A tabletop ball machine stands on two upright plates. This piece joins their edges at one end and spreads the stance to two suction cups. Heights are from the table, widths from the machine's middle.

- Plates: 3 mm thick (up to 3.15), mid-planes 27.3 to each side. An M3 x 16 screw runs into each plate's edge at height 16.5, with 11 mm of it inside the plate.
- Cups: 65 to each side, centred 5.25 out from the plates' edges. Each has an upright stem of 8 mm diameter, shoulder at height 5, top at 12, cross-drilled for M3 at height 9. The cross screw runs square to the plates' edges.
- Each cup pushes up with 7 N when the machine is full, and pulls down with 25 N when someone lifts it off the table.
- The plates must not twist on their screws.
- 4,000 a year, indoors, on show.

At 4,000 a year a small mould pays, and one ABS moulding can do the work of a bar, two feet and their locating features.

The bar is 4.5 mm thick and 9 high between the plates, and bows down to a foot at each end. The 25 N pull acts 38 mm outside the plate's middle, so the bar between the plates sees up to 25 x 38 / (4.5 x 9² / 6) = 16 MPa, well under ABS's strength of about 40.

At each plate a lug 6 mm thick and 17 high backs the screw. A groove 3.3 wide and 1 deep takes the plate's edge, so a single screw can't let it twist. The feet are 12.5 mm deep, which leaves 2.2 mm of wall before and behind the 8.1 mm hole for the stem. A 3.4 mm cross hole takes the screw through it.

The back is flat and is the parting face. The sides have half to one degree of draft, and only the two upright cup holes need slides.

The model, in build123d:

```python
"""Leg. Origin on the table at the machine's middle: x across, y up, z outward from the flat back."""

from build123d import *

SHEET = 3  # extruded acrylic to ISO 7823-2: 2.85 to 3.15
M3_WIDE = 3.4
DRAFT = 1
INNER = 22  # half the inside width of the machine's body, which sits between the plates
OUTER = INNER + SHEET
SLIP_T = 0.8
CHEEK_IN = OUTER + SLIP_T
LEG_Z = 16.5
LEG_T = 4.5
LEG_BAR_H = 10
LEG_LUG_T = 6
LEG_GROOVE = 1
LEG_GROOVE_W = 3.3
FOOT_Y, FOOT_L, FOOT_W, FOOT_Z, FOOT_H = 65, 16.5, 12.5, 5, 8
CUP_HOLE = 8.1


def frame(origin, z_dir, x_dir=None):
    return Plane(origin, x_dir=x_dir, z_dir=z_dir).location


LEG_HOLES = [(side * (CHEEK_IN + SHEET / 2), LEG_Z) for side in (-1, 1)]

lug_x, foot_x = LEG_HOLES[1][0], FOOT_Y - FOOT_L / 2 + 1
top, under, knee = LEG_Z + LEG_BAR_H / 2, LEG_Z - LEG_BAR_H / 2 + 1, lug_x + 3
with BuildPart() as leg:
    with BuildSketch() as bow:
        with BuildLine():
            Line((0, under), (knee, under))
            Line((0, top), (knee, top))
            TangentArc((knee, top), (foot_x + 2, FOOT_Z + FOOT_H - 1), tangent=(1, 0))
            Polyline((foot_x + 2, FOOT_Z + FOOT_H - 1), (foot_x + 2, FOOT_Z + 0.5), (foot_x - 1, FOOT_Z + 0.5))
            TangentArc((knee, under), (foot_x - 1, FOOT_Z + 0.5), tangent=(1, 0))
            mirror(about=Plane.YZ)
        make_face()
    extrude(amount=LEG_T, dir=(0, 0, 1), taper=DRAFT)
    for hole in LEG_HOLES:
        with BuildSketch(), Locations(hole):
            RectangleRounded(7.5, 17, 2)
        extrude(amount=LEG_LUG_T, taper=DRAFT)
    for side in (-1, 1):
        with BuildSketch(), Locations((side * FOOT_Y, FOOT_Z + FOOT_H / 2)):
            RectangleRounded(FOOT_L, FOOT_H, 0.8)
        extrude(amount=FOOT_W, taper=DRAFT / 2)
        with Locations(frame((side * FOOT_Y, FOOT_Z, FOOT_W / 2), (0, 1, 0))):
            Cylinder(CUP_HOLE / 2, 3 * FOOT_H, mode=Mode.SUBTRACT)
        with Locations((side * FOOT_Y, FOOT_Z + FOOT_H / 2)):
            Cylinder(M3_WIDE / 2, 3 * FOOT_W, mode=Mode.SUBTRACT)  # screw through the cup's stem
    with Locations(*LEG_HOLES):
        Box(LEG_GROOVE_W, 30, 2 * LEG_GROOVE, mode=Mode.SUBTRACT)  # takes the plate's edge
        Cylinder(M3_WIDE / 2, 3 * LEG_LUG_T, mode=Mode.SUBTRACT)

result = leg.part
```
